Behind the seat of our single-seater, the left roof arch needs a prop to stop it moving forward when the harness pulls. The datum is a node on the 35 mm side rail, which runs roughly fore and aft. From the same node a 30 × 2 mm aluminium post already rises to the arch, ending 87 mm inboard, 75 mm forward and 451 mm up. The prop should meet the arch 87 mm inboard, 160 mm rearward and 340 mm up. The arch there is a 40 mm tube in an upright fore-and-aft plane, curved to 810 mm and falling rearward at 35°.

The shoulder straps push the top of the post forward with 800 N on this side. Assume that the prop alone resists it. Everything is welded aluminium, left outdoors. 40 a year.

The prop is 385 mm long between nodes and reaches 160 mm rearward, so 800 N forward at the arch presses it with 800 × 385 / 160 = 1.9 kN. In a 30 × 2 mm tube that is only 11 MPa. A thinner tube would carry it, but I keep the section of the post beside it: one stock size, one weld setting, and still narrower than both rail and arch.

The material is 6061-T6, sawn and notched. The foot needs two cuts, 35 mm for the rail and 30 mm for the post, because the two tubes leave the node only 34° apart and would otherwise run into each other. The head gets a 40 mm cut, set so that it just meets the curved arch.

A 3 mm vent on the underside, near mid-length, keeps trapped air from blowing through the last weld. Left open outdoors, it would let water into the lower half of the prop, which has no drain and could split in frost. So the vent is closed with neutral-cure silicone, which doesn't attack aluminium, after the last weld and any painting. The model shows the drilled hole, with a note to seal it.

The model, in build123d:

```python
"""Back stay left: the prop.

Its origin is the node on the rail, its x runs up the prop to the arch, and its -z side is the underside.
In the product's frame x points to the left, y rearward and z up.
"""

import math
from dataclasses import dataclass, replace
from functools import cache
from build123d import *

X, Y, Z = Vector(1, 0, 0), Vector(0, 1, 0), Vector(0, 0, 1)
SIDES = {"left": 1, "right": -1}
UP = (Align.CENTER, Align.CENTER, Align.MIN)
DOWN = (Align.CENTER, Align.CENTER, Align.MAX)
ROTOR_BASE = 1900
CLAMP_BACK = 41
MAIN_D, RAIL_D, BRACE_D, BAR_D, STAY_D = 40, 35, 30, 25, 20
TUBE_WALL, VENT_D = 2, 3  # each closed tube is vented for welding; seal the vent with neutral-cure silicone after the last weld and any painting
SLING_BAR_WALL = 3  # the two bars that carry the pilot
END_PLATE_THICK = 6
NOSE_Y = CLAMP_BACK + END_PLATE_THICK
TAIL_Y = ROTOR_BASE - NOSE_Y
ARCH_X, ARCH_FOOT_Z, ARCH_RISE, ARCH_STRAIGHT = 133, 420, 49, 95
ARCH_BENDS = ((26, 1850), (74, 810))  # angle and radius
RAIL_END_X, RAIL_NOSE_Z, RAIL_TAIL_Z, RAIL_BEND = 173, 460, 596, (14, 6500)
TRIM = 30  # an end that meets a plate is made this much longer and cut back
SILL_X, SILL_Z, FLOOR_HALF = 220, 45, 243
KNEE_Y, BACK_Y = 590, 1400
RIB_Y = (690, 925, 1180)
NOSE_STRUT_END, TAIL_STRUT_END = (135, 335), (140, 505)  # x and z on the plates
NOSE_BRACE_Y, FORE_BRACE_Y, AFT_BRACE_Y = 285, 985, 1065
DASH_Y, BROW_Y, CROWN_Y, BACK_POST_Y, BACK_STAY_Y = 420, 958, 1255, 1325, 1560  # along the arches
NOSE_DIAGONAL_Y, CROWN_BRACE_Y = (118, 382), 1205
TAIL_TUBE_Y, CROWN_BRACE_X, TAIL_DIAGONAL_X = 1805, -85, (-75, 170)
SEAT_BAR_Z, SEAT_BAR_HALF, SEAT_BAR_SET, THIGH_BAR_Z = 828, 194, 22, 250


def sin(degrees):
    return math.sin(math.radians(degrees))


def cos(degrees):
    return math.cos(math.radians(degrees))


def solve(f, low, high):
    """Where f changes its sign between low and high."""
    rising = f(high) > 0
    for _ in range(40):
        middle = (low + high) / 2
        low, high = (low, middle) if (f(middle) > 0) == rising else (middle, high)
    return middle


def frame(origin, x, z):
    """A plane with its x along x, and its z as near to z as that allows."""
    x = x.normalized()
    return Plane(origin, x_dir=x, z_dir=z - x * z.dot(x))


def at(plane, x=0, y=0, z=0):
    return plane.origin + plane.x_dir * x + plane.y_dir * y + plane.z_dir * z


@dataclass(frozen=True, eq=False)
class Tube:
    """A tube of the cage. It starts along its plane's x and bends toward its y; each leg is a length and a radius, 0 if straight."""
    d: float
    plane: Plane
    legs: tuple
    notched: tuple = ()  # the tubes that it is notched to
    faced: tuple = ()  # the y of the plates that it is cut off against
    wall: float = TUBE_WALL

    @property
    def length(self):
        return sum(length for length, _ in self.legs)

    def station(self, s):
        """Point and heading of the centre line, s from its start."""
        x = y = turn = 0
        for k, (length, radius) in enumerate(self.legs):
            run = s if k == len(self.legs) - 1 else min(s, length)
            if radius:
                x += radius * (math.sin(turn + run / radius) - math.sin(turn))
                y -= radius * (math.cos(turn + run / radius) - math.cos(turn))
                turn += run / radius
            else:
                x, y = x + run * math.cos(turn), y + run * math.sin(turn)
            s -= run
        return at(self.plane, x, y), self.plane.x_dir * math.cos(turn) + self.plane.y_dir * math.sin(turn)

    def nearest(self, point, s=None):
        """How far along the centre line it comes nearest to the point."""
        if s is None:
            s = min((self.length * k / 8 for k in range(9)), key=lambda s: (self.station(s)[0] - point).length)
        for _ in range(4):
            here, heading = self.station(s)
            s += (point - here).dot(heading)
        return s

    def node(self, x=None, y=None, z=None):
        """The point of the centre line that has this x, y or z."""
        axis, value = next((axis, value) for axis, value in ((X, x), (Y, y), (Z, z)) if value is not None)
        return self.station(solve(lambda s: self.station(s)[0].dot(axis) - value, 0, self.length))[0]

    def heading(self, point):
        return self.station(self.nearest(point))[1]


def straight(d, start, end, *notched, faced=(), up=None):
    run = end - start
    up = up or (-Y if abs(run.normalized().Z) > 0.9 else Z)
    return Tube(d, frame(start, run, up), ((run.length + TRIM * len(faced), 0),), notched, faced)


def arch(side):
    heading = Vector(0, cos(ARCH_RISE), sin(ARCH_RISE))
    plane = frame(Vector(side * ARCH_X, NOSE_Y, ARCH_FOOT_Z) - heading * TRIM, heading, -X)
    legs = ((TRIM + ARCH_STRAIGHT, 0), *((math.radians(angle) * radius, radius) for angle, radius in ARCH_BENDS))
    open_ended = Tube(MAIN_D, plane, (*legs, (500, 0)))
    last = open_ended.nearest(open_ended.node(y=TAIL_Y)) - sum(length for length, _ in legs)
    return Tube(MAIN_D, plane, (*legs, (round(last) + TRIM, 0)), faced=(NOSE_Y, TAIL_Y))


def side_rail(side):
    nose, tail = Vector(side * RAIL_END_X, NOSE_Y, RAIL_NOSE_Z), Vector(side * RAIL_END_X, TAIL_Y, RAIL_TAIL_Z)
    chord, (angle, radius) = (tail - nose).normalized(), RAIL_BEND
    end = ((tail - nose).length / 2 - radius * sin(angle / 2)) / cos(angle / 2) + TRIM
    heading = chord * cos(angle / 2) + X * side * sin(angle / 2)
    return Tube(RAIL_D, frame(nose - heading * TRIM, heading, chord.cross(X * -side)), ((end, 0), (math.radians(angle) * radius, radius), (end, 0)), faced=(NOSE_Y, TAIL_Y))


def across(d, point, *notched, up=Z):
    """A cross tube from the right side to this point on the left."""
    return straight(d, Vector(-point.X, point.Y, point.Z), point, *notched, up=up)


def both(piece):
    return tuple(f"{piece} {hand}-1" for hand in SIDES)


def lay_out_cage():
    """Every tube by the name of its copy, in the product's frame."""
    cage = {f"Floor tube-{k}": across(MAIN_D, Vector(FLOOR_HALF, y, SILL_Z)) for k, y in ((1, KNEE_Y), (2, BACK_Y))}
    for k, (hand, side) in enumerate(SIDES.items(), 1):
        front, rear = Vector(side * SILL_X, KNEE_Y, SILL_Z), Vector(side * SILL_X, BACK_Y, SILL_Z)
        sill, bow, rail = f"Sill-{k}", f"Arch-{k}", f"Side rail {hand}-1"
        knee_post, nose_strut, rear_post, back_post = (f"{piece} {hand}-1" for piece in ("Knee post", "Nose strut", "Rear post", "Back post"))
        cage[sill], cage[bow], cage[rail] = straight(RAIL_D, front, rear, "Floor tube-1", "Floor tube-2"), arch(side), side_rail(side)
        knee, shoulder = cage[rail].node(y=KNEE_Y), cage[rail].node(y=BACK_Y)
        cage[knee_post] = straight(BRACE_D, front, knee, "Floor tube-1", sill, rail, "Knee tube-1")
        cage[nose_strut] = straight(RAIL_D, front, Vector(side * NOSE_STRUT_END[0], NOSE_Y, NOSE_STRUT_END[1]), "Floor tube-1", knee_post, faced=(NOSE_Y,))
        cage[f"Nose brace {hand}-1"] = straight(BRACE_D, cage[nose_strut].node(y=NOSE_BRACE_Y), knee, nose_strut, rail, knee_post, "Knee tube-1")
        cage[f"Fore brace {hand}-1"] = straight(BRACE_D, cage[sill].node(y=FORE_BRACE_Y), knee, sill, rail, knee_post, "Knee tube-1")
        cage[rear_post] = straight(RAIL_D, rear, shoulder, "Floor tube-2", sill, rail)
        cage[f"Aft brace {hand}-1"] = straight(BRACE_D, cage[sill].node(y=AFT_BRACE_Y), shoulder, sill, rail, rear_post)
        cage[f"Tail strut {hand}-1"] = straight(RAIL_D, rear, Vector(side * TAIL_STRUT_END[0], TAIL_Y, TAIL_STRUT_END[1]), "Floor tube-2", rear_post, faced=(TAIL_Y,))
        cage[f"Dash strut {hand}-1"] = straight(BRACE_D, knee, cage[bow].node(y=DASH_Y), rail, "Knee tube-1", bow)
        cage[back_post] = straight(BRACE_D, shoulder, cage[bow].node(y=BACK_POST_Y), rail, bow)
        cage[f"Back stay {hand}-1"] = straight(BRACE_D, shoulder, cage[bow].node(y=BACK_STAY_Y), rail, back_post, bow)
    for k, y in enumerate(RIB_Y, 1):
        cage[f"Floor rib-{k}"] = across(BRACE_D, Vector(SILL_X, y, SILL_Z), "Sill-1", "Sill-2")
    for k, y in enumerate((DASH_Y, BROW_Y, CROWN_Y), 1):
        node = cage["Arch-1"].node(y=y)
        cage[f"Roof tube-{k}"] = across(BRACE_D, node, "Arch-1", "Arch-2", up=X.cross(cage["Arch-1"].heading(node)))
    cage["Knee tube-1"] = across(BRACE_D, cage["Side rail left-1"].node(y=KNEE_Y), *both("Side rail"))
    cage["Tail tube-1"] = across(BRACE_D, cage["Tail strut left-1"].node(y=TAIL_TUBE_Y), *both("Tail strut"))
    cage["Thigh bar-1"] = across(BAR_D, cage["Knee post left-1"].node(z=THIGH_BAR_Z), *both("Knee post"))
    cage["Seat bar-1"] = across(BAR_D, Vector(SEAT_BAR_HALF, cage["Back post left-1"].node(z=SEAT_BAR_Z).Y - SEAT_BAR_SET, SEAT_BAR_Z), *both("Back post"))
    cage["Nose diagonal-1"] = straight(BRACE_D, cage["Arch-2"].node(y=NOSE_DIAGONAL_Y[0]), cage["Arch-1"].node(y=NOSE_DIAGONAL_Y[1]), "Arch-1", "Arch-2")
    cage["Tail diagonal-1"] = straight(STAY_D, cage["Tail tube-1"].node(x=TAIL_DIAGONAL_X[0]), cage["Floor tube-2"].node(x=TAIL_DIAGONAL_X[1]), "Tail tube-1", "Floor tube-2")
    cage["Crown brace-1"] = straight(BAR_D, cage["Tail tube-1"].node(x=CROWN_BRACE_X), cage["Arch-1"].node(y=CROWN_BRACE_Y), "Tail tube-1", "Arch-1")
    for bar in ("Thigh bar-1", "Seat bar-1"):
        cage[bar] = replace(cage[bar], wall=SLING_BAR_WALL)
    return cage


CAGE = lay_out_cage()


def stand_off(tube, chord, s, point, way):
    """How far a straight notch on the line through point must move along the tube so that it just meets a curved chord."""
    inward = tube.plane.x_dir * math.copysign(1, tube.length / 2 - tube.nearest(point))
    from_line = lambda p: (p - point).cross(way).length - chord.d / 2
    from_chord = lambda p: (p - chord.station(chord.nearest(p, s))[0]).length - chord.d / 2
    end = tube.station(tube.nearest(point))[0]
    gaps = []
    for angle in range(0, 360, 20):
        rim = end + (tube.plane.y_dir * cos(angle) + tube.plane.z_dir * sin(angle)) * (tube.d / 2 - 0.2)
        deepest = min(range(-20, 30, 2), key=lambda t: from_line(rim + inward * t))
        if from_line(rim + inward * deepest) < -1:
            leaves = lambda f: solve(lambda t: f(rim + inward * t), deepest, 90)
            gaps.append(leaves(from_chord) - leaves(from_line))
    return inward * max(gaps)


@cache
def notches(name):
    """The hole saw's passes through this tube, in its own frame: where each starts, its way, its diameter and its depth."""
    tube, passes = CAGE[name], []
    for other in (CAGE[copy] for copy in tube.notched):
        t = min((0, tube.length), key=lambda t: (other.station(other.nearest(tube.station(t)[0]))[0] - tube.station(t)[0]).length)
        for _ in range(30):
            s = other.nearest(tube.station(t)[0])
            t = tube.nearest(other.station(s)[0], t)
        point, way = other.station(s)
        skew = tube.plane.x_dir.cross(way).length
        reach = round((tube.d + other.d * math.sqrt(1 - min(skew, 1) ** 2)) / 2 / skew + 6)
        if len(other.legs) > 1:
            inward = tube.plane.x_dir * math.copysign(1, tube.length / 2 - t)
            s = other.nearest(point + inward * (other.d / 2 / skew * 0.8), s)
            seat, way = other.station(s)
            point = seat + way * (point - seat).dot(way)
            point += stand_off(tube, other, s, point, way)
        if s < other.length / 2:  # the saw runs toward the other tube's nearer end, and stops there
            way, s = -way, other.length - s
        start = point - way * reach
        local = tube.plane.to_local_coords
        passes.append((local(start), local(start + way) - local(start), other.d, reach + min(reach, other.length - s)))
    return passes


def end_faces(name):
    """The planes of the plates against which this tube is cut off, in its own frame; their normals point into the tube."""
    tube = CAGE[name]
    local = tube.plane.to_local_coords
    return [Plane(local(tube.node(y=y)), z_dir=local(tube.plane.origin + (Y if y == NOSE_Y else -Y))) for y in tube.faced]


def vent(name):
    """Where the vent is drilled into a closed tube's -z side, in its own frame; open-ended tubes have none."""
    if name.startswith(("Floor tube", "Seat bar")):
        return None
    tube = CAGE[name]
    return Vector(tube.length / 2 + 8 if len(tube.legs) == 1 else tube.legs[0][0] - 10, 0, -tube.d / 2)


name = "Back stay left-1"

tube = CAGE[name]
with BuildPart() as part:
    with BuildLine() as centre:
        point, heading = Vector(), X
        for length, radius in tube.legs:
            leg = JernArc(point, heading, radius, math.degrees(length / radius)) if radius else Line(point, point + heading * length)
            point, heading = leg @ 1, leg % 1
    with BuildSketch(Plane.YZ):
        Circle(tube.d / 2)
        Circle(tube.d / 2 - tube.wall, mode=Mode.SUBTRACT)
    sweep(path=centre.wire()) if len(tube.legs) > 1 else extrude(amount=tube.length)
    for face in end_faces(name):
        with Locations(face):
            Box(3 * tube.d, 3 * tube.d, 2 * TRIM, align=DOWN, mode=Mode.SUBTRACT)
    for start, way, d, depth in notches(name):
        with Locations(Plane(start, z_dir=way)):
            Cylinder(d / 2 + 0.01, depth, align=UP, mode=Mode.SUBTRACT)
    if vent(name):
        with Locations(vent(name)):
            Cylinder(VENT_D / 2, 4 * tube.wall, mode=Mode.SUBTRACT)

result = part.part
```
